Between the port frame plate and side wall of a 300 m underwater vehicle there is a space 78 mm deep, and this piece should turn as much of it as possible into lift, at 30 bar. In mm aft and up from midships on the ground, ribs stand at ±231.5, other foam ends at 104.5 and the cover starts at about 278; a battery of 168 × 372 with 2 mm bands, centred at (25, 170) with its axis 61 inside the plate's face, bulges in, and so does lifting gear 26 deep at −160 (±47 long) and 197 (±62), from 218 up. Strut bolts reach in to −203 and 219 below 135, four service cables start at plugs that reach in through the side wall, back to −80, and run forward and in through the plate's window ahead of the battery, all between 170 and 206, and M6 threads wait in the plate at (0, 260) and (110, 260); 12 a year are needed.

The space is full of obstacles, so the float is a block cut away wherever something stands. Rigid closed-cell PVC foam of 250 kg/m³, rated for 300 m, is routed from both faces, and no mould is needed.

The block is 76 mm thick, which leaves 2 mm to the wall. A pocket of three flat steps, 10, 19 and 27 mm deep, follows the round battery closely without any sculpted surface. Two bays 27 mm deep clear the lifting gear, and over them the top is lowered to 252 mm. Notches free the strut bolts and the cables.

About 3.8 litres remain. In sea water they lift 3.8 × 0.775 = 2.9 kg, or 29 N, which two M6 screws hold easily. Their heads sit in wells 32 mm deep, on large washers, so that the foam isn't crushed and a 60 mm screw is long enough.

CAD program (CadQuery, mm):

```python
"""Side float port. Drawn with x aft and y up from midships on the ground, and z outboard from the frame plate's outer face; the battery and the lifting gear lie in the pockets of its inner face, and a notch from its front end frees the service cables."""

import cadquery as cq

BILGE_Z = 105
LIFT_Y = (-160, 197)
LIFT_Z = 260
LIFT_BOLT_Y = {-1: (40, 27), 1: (27, 55)}
EYE_Z = (218, 268, 291)
CAN_Y = 25
CAN_Z = 170
BATTERY_L = 372
SIDE_FLOAT_POCKET, SIDE_FLOAT_STEPS = (BATTERY_L + 14, 11), [(122, 10), (100, 19), (66, 27)]  # length and corner; height and depth of each step
SIDE_FLOAT_WELL, LIFT_BAY, LIFT_BAY_DEPTH = (20, 32), [max(LIFT_BOLT_Y[end]) + 14 for end in (-1, 1)], 27  # half the length of each lifting block's bay
SIDE_FLOAT_T, SIDE_FLOAT_Y, SIDE_FLOAT_TOP, SIDE_FLOAT_SCREWS = 76, (-228, 228), 276, [(0, 260), (110, 260)]


def pad(size, at, depth):
    """A rounded rectangle (length, width, corner), raised from the inner face."""
    length, width, corner = size
    return cq.Workplane("XY").center(*at).rect(length, width).extrude(depth).edges("|Z").fillet(corner)


(front, back), top = SIDE_FLOAT_Y, SIDE_FLOAT_TOP
fore, aft = LIFT_Y[0] + LIFT_BAY[0] + 2, LIFT_Y[1] - LIFT_BAY[1] - 2
upper = [(back, 252), (aft, 252), (aft, top), (fore, top), (fore, 252), (front, 252)]
leads = [(front, 208), (-72, 208), (-72, 166), (front, 166)]
rounded = [(-192, 140), (212, 140), (aft, 252), (fore, 252), (-72, 208), (-72, 166)]

slab = (
    cq.Workplane("XY")
    .polyline([(front, 140), (-192, 140), (-192, BILGE_Z), (212, BILGE_Z), (212, 140), (back, 140), *upper, *leads])
    .close()
    .extrude(SIDE_FLOAT_T)
    .edges("|Z")
    .filter(lambda e: (round(e.Center().x), round(e.Center().y)) in rounded)
    .fillet(11)
)

for height, depth in SIDE_FLOAT_STEPS:
    slab = slab.cut(pad((SIDE_FLOAT_POCKET[0], height, SIDE_FLOAT_POCKET[1]), (CAN_Y, CAN_Z), depth))
for y, half in zip(LIFT_Y, LIFT_BAY):
    slab = slab.cut(pad((2 * half, 2 * (LIFT_Z - EYE_Z[0] + 2), 11), (y, LIFT_Z), LIFT_BAY_DEPTH))

# frame screws
slab = (
    slab.faces(">Z")
    .workplane(origin=(0, 0, SIDE_FLOAT_T))
    .pushPoints(SIDE_FLOAT_SCREWS)
    .cboreHole(7, *SIDE_FLOAT_WELL)
)

result = slab
```
